After spars and cables are laid in a drone's right wing from below, this cover closes the part outboard of the rotor boom. 1,000 a year.

Datum: x from the aircraft's centre line, y aft of the leading edge at x 500, z from the chord plane, in mm.

- The wing's recess has a flat floor at z 2 and corners (x, y): 522, 15; 522, 262; 670, 262; 670, 204; 803, 204; 803, 124; 875, 124; 875, 202; 1160, 202; 1160, 48; 1100, 18. A notch at x 888 to 912 reaches y 25, clear of the airspeed sensor. The recess's sides open downward at 1.5 degrees. Bays for cables and lightness are sunk into its floor, with 6 mm ribs between them.
- Outside: the wing's own section, 13% thick, 4% camber; chord 315 at x 500, 274 at x 1060, where the leading edge lies at y 4, then the rounded tip.
- A 12 mm spar runs above at y 88. Up to x 561 it sits inside the main spar, of 22 mm. Another 12 mm spar, at y 198, ends at x 531.
- Cables run ahead of the spars, at y 20 to 76, and need depth.
- Air pressure: 221 Pa. Keep it light.

The cover completes the wing's surface, so it is steamed from the same kind of bead foam as a wing skin. The mould parts at the cover's flat back, which rests on the recess's floor.

The outside follows the wing section exactly. That makes the cover up to about 13 mm thick near the front and about 5 mm at its rear edge. A solid slab would waste weight, so pockets are sunk from the back, down to a 4 mm skin. The front pocket deepens the cable space; the others mainly lighten.

A solid strip stays under the spar at y 88 and closes its groove. Ribs between the pockets, in line with the wing's own, and a rim round the edge give the glue its land.

The sides draft the opposite way to the recess. The gap is about 0.15 mm at the seat, where the cover must locate, and widens toward the skin, so the cover enters easily.

The model, in build123d:

```python
"""Outer cover right. Here y points forward, so distances aft of the leading edge are negative."""

import math
from collections import namedtuple
from functools import cache
from build123d import *

FOAM_DRAFT = 1.5
GAP = 0.3
Surface = namedtuple("Surface", "rows tip section")
WING = Surface([(140, 0, -315, 1), (500, 0, -315, 1), (1060, -4, -278, 1)],
               [(1100, -6, -275, 1), (1135, -16, -273, 0.98), (1165, -34, -270, 0.93), (1190, -60, -268, 0.82), (1207, -95, -266, 0.6), (1215, -135, -262, 0.25)], (0.13, 0.04))
TAILPLANE = Surface([(65, -847, -1062, 1), (340, -886, -1062, 1)],
                    [(355, -889, -1062, 0.97), (367, -896, -1062, 0.85), (375, -906, -1061, 0.62), (379, -922, -1058, 0.25)], (0.105, 0))
FIN = Surface([(126, -739, -1010, 1), (388, -801, -988, 1)],
              [(400, -806, -987, 0.96), (410, -819, -986, 0.82), (417, -844, -985, 0.62), (423, -895, -981, 0.4)], (0.095, 0))
TRAILING_EDGE = 3  # blunt, so that the beads fill it
PITOT_X = 900  # middle of the notch for the airspeed sensor
COVER_TOP = 2
LOWER_SKIN = 4
COVERS = {"inner": [(135, -268), (478, -268), (478, -15), (135, -15)],
          "outer": [(522, -262), (670, -262), (670, -204), (803, -204), (803, -124), (875, -124), (875, -202), (1160, -202), (1160, -48), (1100, -18),
                    *((PITOT_X + x, y) for x, y in ((12, -17), (12, -25), (-12, -25), (-12, -17))), (522, -15)]}
CABLE_BAY, OUTER_BAY_REAR = (-70, -20), -76.5  # y from, y to; beyond the main spar it reaches further aft
OUTER_BAY = [(562, CABLE_BAY[0]), (574, OUTER_BAY_REAR), (1036, OUTER_BAY_REAR), (1046, -72), (1152, -72), (1152, -51), (1097, -23),
             *((PITOT_X + x, y) for x, y in ((24, -22), (16, -31), (-16, -31), (-24, -22)))]
LIGHT_BAYS = {"inner": [(x0, x1, y0, y1) for x0, x1 in ((146, 307), (313, 472)) for y0, y1 in ((-186, -105), (-262, -210))],  # x from, x to, y from, y to
              "outer": [(528, 664, -186, -105), (540, 664, -256, -192), (670, 797, -198, -100), (803, 875, -118, -100), (881, 1037, -196, -100), (1043, 1153, -196, -78)]}
PLUG_WINDOW = (316, 462, -66, -25)
PLUG_COVER_Z = -9.2
PLUG_COVER_LAP = 4
Control = namedtuple("Control", "surface inner outer horn hinges slots drop eye plate tilt")
AILERON = Control(WING, (682, -228, 16), (1082, -222, 12), 855, (726, 830, 934, 1038), 1, 12.5, 27, -2.1, 12)
ELEVATOR = Control(TAILPLANE, (66.5, -1011, 0), (317, -1011, 0), 120, (85, 190, 295), -1, 3.5, 21, -4.3, -5)
RUDDER = Control(FIN, (156, -945, 0), (383, -938, 0), 229, (180, 275, 355), -1, 3.5, 21, 4.7, 5)
CONTROLS = {"wing": AILERON, "tailplane": ELEVATOR, "fin": RUDDER}
COVER_CORNER = 4


def foil_point(u, nose, tail, thick, camber, edge=TRAILING_EDGE):
    """(y, z) on a NACA four-digit section; u runs from -1, under the trailing edge, round the nose to 1."""
    f, chord = u * u, nose - tail
    half = 5 * thick * (0.2969 * abs(u) - 0.126 * f - 0.3516 * f ** 2 + 0.2843 * f ** 3 - 0.1036 * f ** 4)
    mean = camber * (1 - ((f - 0.4) / (0.4 if f < 0.4 else 0.6)) ** 2)
    return nose - f * chord, mean * chord + math.copysign(half * chord + edge / 2 * f, u)


def closed_spline(points):
    points = [Vector(p) for p in points]
    return Wire([Edge.make_spline(points, parameters=list(range(len(points)))), Edge.make_line(points[-1], points[0])])


def foil(x, *section, grow=0, reach=1):
    """A section's outline at x, grown all round; under 1, reach stops it short of the trailing edge."""
    points = []
    for k in range(-12, 13):
        u = reach * k / 12
        a, p, b = (Vector(x, *foil_point(u + step, *section)) for step in (-0.001, 0, 0.001))
        points.append(p + (b - a).normalized().cross(Vector(1, 0, 0)) * grow)
    return closed_spline(points)


@cache
def skin(name):
    """The whole outside of the wing, tailplane or fin."""
    rows, tip, (thick, camber) = CONTROLS[name].surface
    outline = lambda x, nose, tail, share: foil(x, nose, tail, thick * share, camber * share)
    return Solid.make_loft([outline(*r) for r in rows], True).fuse(Solid.make_loft([outline(*r) for r in (rows[-1], *tip)])).solid()


def corners(u0, u1, v0, v1):
    return [(u0, v0), (u1, v0), (u1, v1), (u0, v1)]


def outline_of(points, radius=0, grow=0):
    """A polygon with round corners, its sides moved outward by grow."""
    points = [Vector(p) for p in points]
    turn = math.copysign(1, sum(a.cross(b).Z for a, b in zip(points, points[1:] + points[:1])))
    normals = [(b - a).normalized().cross(Vector(0, 0, turn)) for a, b in zip(points, points[1:] + points[:1])]
    face = Face(Wire.make_polygon([p + (m + n) * (grow / (1 + m.dot(n))) for p, m, n in zip(points, normals[-1:] + normals, normals)]))
    return face.fillet_2d(radius, face.vertices()) if radius else face


def drafted(points, floor, mouth, plane=Plane.XY, radius=0, draft=FOAM_DRAFT, grow=0):
    """A prism that has this outline at floor and widens toward mouth, both measured from the plane."""
    ends = (floor, grow), (mouth, grow + abs(mouth - floor) * math.tan(math.radians(draft)))
    return Solid.make_loft([plane.offset(level) * outline_of(points, radius, more).outer_wire() for level, more in ends], True)


def cable_bay(start):
    """Its outline, from that x out to the tip."""
    return [(start, CABLE_BAY[0]), *OUTER_BAY, (start, CABLE_BAY[1])]


@cache
def cover_pockets(which):
    """The bays go on into the cover, down to the lower skin."""
    bays = LIGHT_BAYS[which]
    cables = corners(bays[0][0], bays[-1][1], *CABLE_BAY) if which == "inner" else cable_bay(bays[0][0])
    return [(drafted(bay, -15, 6, radius=4, grow=-0.4) & Pos(0, 0, LOWER_SKIN) * skin("wing")).solid() for bay in (cables, *(corners(*bay) for bay in bays))]


@cache
def wing_cover(which):
    with BuildPart() as cover:
        add(skin("wing"))
        add(drafted(COVERS[which], -15, COVER_TOP, grow=-0.6), mode=Mode.INTERSECT)
        add(cover_pockets(which), mode=Mode.SUBTRACT)
        if which == "inner":  # a framed window in the wing's inner cover; this part has none
            add(drafted(corners(*PLUG_WINDOW), PLUG_COVER_Z + LOWER_SKIN, PLUG_COVER_Z + 1, radius=COVER_CORNER, grow=PLUG_COVER_LAP + 3))
            add(drafted(corners(*PLUG_WINDOW), -4, -15, radius=COVER_CORNER), mode=Mode.SUBTRACT)
            add(drafted(corners(*PLUG_WINDOW), PLUG_COVER_Z, -15, radius=COVER_CORNER, grow=PLUG_COVER_LAP + GAP), mode=Mode.SUBTRACT)
    return cover.part


result = wing_cover('outer')
```
